A cross-tie for the landing gear of a spraying drone, between the two legs of a bent hoop. We build 200 a year.

The legs are 6061 tube, 30 mm in diameter. At the tie's height their axes stand 432 mm to each side of the middle, and they lean inward by 6.5 degrees going up. The tie runs level between them and is joined to them for good. Below it each leg stands in a tee on a skid. The skids' axes lie 880 mm apart and 26 mm above the ground, and the tee, which is slid on after the tie is in place, reaches 57 mm up the leg from there.

In a level landing at full load each leg carries 1 kN, and the feet try to spread with up to 280 N. On rough ground a sideways drift can instead push a foot inward with about 500 N. The tie sits 96 mm above the ground, among stubble, mud and spray, and gets hosed down daily.

The forces are small, so the question is a light piece that doesn't buckle or dent. I take 25 x 1.5 mm tube in 6061, the legs' own alloy, which welds to them. Its section is 111 mm2, so 280 N of pull gives under 3 MPa. Over 834 mm between the legs it buckles at about 7.6 kN, against a push of 500 N. I leave that margin for knocks.

The tube is sawn to 854 mm. A 30 mm hole saw then notches both ends at the legs' lean of 6.5 degrees, so each end wraps the leg and the weld has no gap to fill. At 25 mm the tie is narrower than the leg, which leaves room for the bead at its sides. Underneath, the tee's top comes within 2.6 mm of the tie. There the bead may run 2 mm down the leg at most, and what runs further is filed off before the tee goes on.

Once both ends are welded the tube would be sealed, and hot air would blow through the last of the weld. A 3 mm hole in the underside at the middle lets it out.

CAD program (build123d, mm):

```python
"""Brace. The origin lies on its axis at the middle, 96 mm above the ground; x runs along it and z up."""

import math
from build123d import *

GEAR_D = 30
LEG_LEAN = 6.5
TRACK = 880
SKID_Z = 26
BRACE_Z = 96
BRACE_D = 25
BRACE_WALL = 1.5
BRACE_VENT_D = 3  # under the brace's middle: it lets the hot air out while the second end is welded
CUT = Mode.SUBTRACT
ON_FLOOR = (Align.CENTER, Align.CENTER, Align.MIN)
UP, DOWN = (0, 0, 1), (0, 0, -1)


def sin(degrees):
    return math.sin(math.radians(degrees))


def cos(degrees):
    return math.cos(math.radians(degrees))


def outline(corners, plane=Plane.XY, radius=0):
    """A polygon; a corner's third number is its own radius."""
    with BuildSketch(plane) as sketch:
        Polygon(*[c[:2] for c in corners], align=None)
        for corner in corners:
            if r := (corner[2] if len(corner) > 2 else radius):
                fillet(sketch.vertices().sort_by_distance((*corner[:2], 0))[0], r)
    return sketch.sketch


def spun(profile, axis=Axis.Z, mode=Mode.ADD):
    """Revolves a profile of (diameter, position along the axis) about x or z."""
    corners = [(d / 2, at) if axis == Axis.Z else (at, d / 2) for d, at in profile]
    revolve(outline(corners, Plane.XZ), axis, mode=mode)


def rod(d, length, *starts, way=UP, mode=Mode.ADD):
    with Locations(*[Plane(start, z_dir=way) for start in starts]):
        Cylinder(d / 2, length, align=ON_FLOOR, mode=mode)


def holes(d, depth, *mouths, way=DOWN):
    rod(d, depth, *mouths, way=way, mode=CUT)


LEG_WAY = Vector(-sin(LEG_LEAN), 0, cos(LEG_LEAN))  # up the right leg


def on_leg(length, side=1):
    """The point of a leg's axis so far above the skid's."""
    x, _, z = Vector(TRACK / 2, 0, SKID_Z) + LEG_WAY * length
    return Vector(side * x, 0, z)


def leg_length(z):
    return (z - SKID_Z) / cos(LEG_LEAN)


BRACE_HALF = on_leg(leg_length(BRACE_Z)).X - 5

with BuildPart() as brace:
    spun([(BRACE_D - 2 * BRACE_WALL, -BRACE_HALF), (BRACE_D, -BRACE_HALF), (BRACE_D, BRACE_HALF), (BRACE_D - 2 * BRACE_WALL, BRACE_HALF)], Axis.X)
    for side in (-1, 1):
        holes(GEAR_D, 100, on_leg(20, side) - Vector(0, 0, BRACE_Z), way=(side * LEG_WAY.X, 0, LEG_WAY.Z))
    holes(BRACE_VENT_D, BRACE_D, (0, 0, 0))

result = brace.part
```
